One pin, entered from the narrow edge of a padlock body, has to keep the lock's plug in place and limit its turn.

Distances run from the plug's axis out to the edge at 20.8 mm.
- Hole in the body: 2.5 mm, from the plug's bore at 4.5 outward. The last 3 mm are counterbored to 3.0 mm.
- Plug: surface at 4.47. Its cross slot is 2.51 mm wide with a floor at 0.1. The slot's sides hold the plug lengthwise, and its ends meet the pin at 0° and 60°.
- The key's blade passes under the pin and reaches 1.42.
- Twist on the plug: 1 N m against either end.
- The outer end must finish flush, with no machining after assembly, and must not come out again.
- Outdoor use; 200,000 a year.

The pin reaches from the edge to 2.6 mm from the axis, so it is 18.2 mm long. It stands 1.87 mm deep in the plug and stays more than 1.18 mm clear of the key.

Its tip is 2.48 mm in diameter, which leaves the plug 0.03 mm of end play in the slot. At a mean lever of 3.5 mm, 1 N m puts about 285 N on it. Bending at the bore governs: 285 N × 1 mm ÷ 1.5 mm³ = 190 MPa, within reach of brass C360.

Only the first 5 mm have this close diameter, as the fit matters next to the plug. Behind it the shank drops to 2.4 mm and passes the long hole freely.

The head is 3.04 mm by 3 mm, knurled and pressed into the counterbore with 0.04 mm of interference. The counterbore's shoulder stops it flush. It is turned from bar, with chamfers of 0.2 mm and 0.1 mm to lead in tip and head.

The part in CadQuery (millimetres):

```python
"""Retainer pin, along z: its tip is at z = 0, 2.6 mm from the plug's axis, and z runs outward to the body's edge."""

import cadquery as cq

WIDTH = 40
FLAT = 1.6
PLUG_X = -FLAT / 2
TIGHT, LEAD_IN = 0.04, 0.2
RETAINER_D, RETAINER_FIT, RETAINER_WAIST, RETAINER_TIP = 2.48, 5, 2.4, 2.6  # it fits its hole next to the plug only
RETAINER_BORE, RETAINER_HEAD, HEAD_LEAD_IN = 3, 3, 0.1
RETAINER_L = WIDTH / 2 - PLUG_X - RETAINER_TIP

head = (
    cq.Workplane("XY", origin=(0, 0, RETAINER_L - RETAINER_HEAD))
    .circle((RETAINER_BORE + TIGHT) / 2)
    .extrude(RETAINER_HEAD)
    .faces("<Z")
    .edges()
    .chamfer(HEAD_LEAD_IN)
)
waist = cq.Workplane("XY").circle(RETAINER_WAIST / 2).extrude(RETAINER_L)
pin = (
    cq.Workplane("XY")
    .circle(RETAINER_D / 2)
    .extrude(RETAINER_FIT)
    .union(waist)
    .union(head)
    .faces("<Z")
    .edges()
    .chamfer(LEAD_IN)
)

result = pin
```
